When the lid of a 48 V rack battery is taken off, live cell bars lie open to dropped tools. This part covers them and stays in place during fuse work.

The datum is the middle of the cell block, x across the case and y to the rear.
- It rests on two steel channels along x, at y = ±82.5 mm. Their walls are 2 mm thick, 34 mm apart between centres.
- The lid's inside is 1.3 mm above those walls.
- The cell block is 413.6 × 325 mm.
- Cell vents, 12 mm in x by 20 mm in y, lie under the channels at x = ±25.5, ±76.5, ±127.5 and ±178.5 mm. They must blow freely. There is no cell at x = 178.5, y = −82.5.
- Three bolts with 14 mm washers must be reachable from above: (188, −14), (188, −55) and (170, −131).
- Flame-retardant; 4,000 a year.

A flat insulating sheet is enough, so I cut it from 0.5 mm flame-retardant polycarbonate film on a steel-rule die. Adhesive where it meets the channel walls keeps it there when the lid is off. The thickness leaves 0.8 mm under the lid. Between the channels the film may sag onto the bars, which does no harm because it still insulates them.

It covers the full 413.6 × 325 mm, less one corner. The corner is cut away from x = 162 mm outward and from y = −6 mm forward. Those edges clear the nearest washers by 1 mm and leave all three bolts open.

Fifteen windows, 34 × 22 mm with 3 mm corners, lie over the vents. Each is 1 mm longer than its vent at both ends and 11 mm wider on both sides, so the film doesn't cover the jet.

The part in build123d (millimetres):

```python
"""Top liner. It stays on the steel channels when the lid is off, and leaves only the vents and the corner with the three bolts open."""

from build123d import *

FUSE_HOLES = 41
CELL_T = 50
CELL_W = 160
CELL_POLES = 97
FILM, END_FILM, PLACES = 0.5, 0.3, 8
CELL_GAP = 1
CELL_PITCH = CELL_T + CELL_GAP
CELL_X = [(k - (PLACES - 1) / 2) * CELL_PITCH for k in range(PLACES)]
ROW_Y = (138, 303)
ROWS_Y, ROW_PITCH = sum(ROW_Y) / 2, ROW_Y[1] - ROW_Y[0]
STACK = CELL_X[-1] + CELL_T / 2 + END_FILM
PLATE_T = 3
VENT_L = 20
STRIP_WINDOW = 34
FUSE_X, FUSE_Y = 188, 186  # the fuse lifts straight out behind the front channel; y here, as in ROW_Y, counts from the case's front wall
MINUS_AT = (170, ROW_Y[0] - CELL_POLES / 2)
FILLER_BOLTS = [(FUSE_X, FUSE_Y + FUSE_HOLES / 2), (FUSE_X, FUSE_Y - FUSE_HOLES / 2), MINUS_AT]


def outline(corners, radius=0):
    """A face through corners (x, y) or (x, y, radius)."""
    if sum(a[0] * b[1] - b[0] * a[1] for a, b in zip(corners, [*corners[1:], corners[0]])) < 0:
        corners = corners[::-1]
    with BuildSketch() as sketch:
        Polygon(*[c[:2] for c in corners], align=None)
        for x, y, *own in corners:
            if r := own[0] if own else radius:
                fillet(sketch.vertices().sort_by_distance((x, y, 0))[0], r)
    return sketch.face()


x, y, bay_x, bay_y = STACK + PLATE_T, (ROW_PITCH + CELL_W) / 2, MINUS_AT[0] - 8, FILLER_BOLTS[0][1] + 8 - ROWS_Y
with BuildPart() as liner:
    with BuildSketch():
        add(outline([(-x, -y), (bay_x, -y), (bay_x, bay_y), (x, bay_y), (x, y), (-x, y)], 2))
        with Locations(*[(at, row - ROWS_Y) for row in ROW_Y for at in CELL_X if at < bay_x or row > ROWS_Y]):
            RectangleRounded(STRIP_WINDOW, VENT_L + 2, 3, mode=Mode.SUBTRACT)
    extrude(amount=FILM)

result = liner.part
```
